- Joins the minus terminal of a battery's cell row to a shunt at the far end: 280 A at 19.2 V for 68 minutes, and faults of up to 6 kA until a fuse opens.
- Datum: the terminal's M8 bolt axis, on its top face; x along the row, y rearward, z up, in mm.
- Shunt stud: M8, pointing rearward at x 514.6, z -44.7. The lead lies against a face at y 80.5, and the shunt on the lead.
- Three saddles support it at z 0, at x 80.6, 229.6 and 378.6.
- Keep off the cell vents, which end at y -48.5, and an insulating barrier at y -22.2 beside the plus terminal.
- A steel partition at y 28.5 reaches x 467. Behind it, the way to the stud lies between a barrier at x 501.2 and the housing at x 541. The plus lead runs rearward beside this way, also at z 0, with its near edge at x 498.1.
- Dry, sealed case; 30,000 a year.

280 A over more than half a metre calls for copper; aluminium would need 1.6 times the section for the same loss. At 25 x 3.42 the lead has 85.5 mm2, so it carries 280 / 85.5 = 3.3 A/mm2 in the full section. Its path is about 714 long: 0.14 milliohm, or 11 W.

- **Route:** the long run lies between y -48 and -23, in the strip between the vents and the barrier. A short foot turns back to the terminal. At the far end a leg runs rearward, outside the partition.
- **One bend:** foot, run and leg are cut as one flat U, so only the drop to the stud is bent, with an inside radius of 4.
- **Joints:** both holes are 9, for M8. The lead is blanked from strip and bent, then epoxy coated except at the bolted laps, because plus parts pass within a few millimetres.

CAD program (CadQuery, mm):

```python
"""Minus lead. The brief's datum lies at x -229.6, y 155.5, z 240.24 here; the axes point the same way."""

import cadquery as cq

CLEARANCE = {3: 3.4, 4: 4.5, 5: 5.5, 6: 6.6, 8: 9}
HEIGHT = 322
BOTTOM = 4
MIDDLE = BOTTOM + HEIGHT / 2
COVER_X = 270.5
CELL_T = 71.7
CELL_H = 204.6
POLE_PITCH = 123
POLE_H = 2.6
CELL_COUNT = 6
CELL_GAP = 2.8
FILM_T = 0.5
CELL_PITCH = CELL_T + CELL_GAP
CELL_X = [(k - (CELL_COUNT - 1) / 2) * CELL_PITCH for k in range(CELL_COUNT)]
CELL_Y, CELL_Z = 94, 20
CELL_TOP = CELL_Z + CELL_H
ROW_END = CELL_X[-1] + CELL_T / 2
PLATE_FACE = ROW_END + FILM_T
SCREW_LINE = 7
PLATE_X = PLATE_FACE + SCREW_LINE
BUSBAR_T = 3.04
BEND_R = 4
TAB_RISE = 10
POLE_TOP, POLE_Y = CELL_TOP + POLE_H, CELL_Y + POLE_PITCH / 2
SEAT_Z = POLE_TOP + TAB_RISE
BAR_W = 25
BAR_T = 3.42
BAR_CORNER = 3
LEAD_Z, LEAD_Y = SEAT_Z + BUSBAR_T, CELL_Y + 26
MINUS_X = COVER_X + 14.5
FUSE_PITCH = 61
FUSE_Z = (MIDDLE - FUSE_PITCH / 2, MIDDLE + FUSE_PITCH / 2)
HOLDER_Y = 236


def about(middle, size):
    return middle - size / 2, middle + size / 2


(front, rear), (left, right), (outer, inner) = about(LEAD_Y, BAR_W), about(MINUS_X, BAR_W), about(-PLATE_X, BAR_W)
end = POLE_Y + BAR_W / 2
joint = HOLDER_Y - BAR_W
low, top = FUSE_Z[1] - BAR_W / 2, LEAD_Z + BAR_T

# Flat run over the cells, with the end tab
run = (
    cq.Workplane("XY", origin=(0, 0, LEAD_Z))
    .polyline([
        (left, joint), (left, rear), (inner, rear), (inner, end),
        (outer, end), (outer, front), (right, front), (right, joint),
    ])
    .close()
    .extrude(BAR_T)
    .edges("|Z and (not >Y)")
    .fillet(BAR_CORNER)
    .cut(
        cq.Workplane("XY", origin=(-PLATE_X, POLE_Y, LEAD_Z))
        .circle(CLEARANCE[8] / 2)
        .extrude(BAR_T)
    )
)

# Bend down into the fuse bay
drop = (
    cq.Workplane("YZ", origin=(left, 0, 0))
    .polyline([
        (joint, LEAD_Z), (HOLDER_Y, LEAD_Z), (HOLDER_Y, low),
        (HOLDER_Y + BAR_T, low), (HOLDER_Y + BAR_T, top), (joint, top),
    ])
    .close()
    .extrude(BAR_W)
    .edges(cq.selectors.NearestToPointSelector((MINUS_X, HOLDER_Y, LEAD_Z)))
    .fillet(BEND_R)
    .edges("|X and >Y and >Z")
    .fillet(BEND_R + BAR_T)
    .edges("|Y and <Z")
    .fillet(BAR_CORNER)
    .cut(
        cq.Workplane("XZ", origin=(MINUS_X, HOLDER_Y, FUSE_Z[1]))
        .circle(CLEARANCE[8] / 2)
        .extrude(-BAR_T)
    )
)

result = run.union(drop)
```
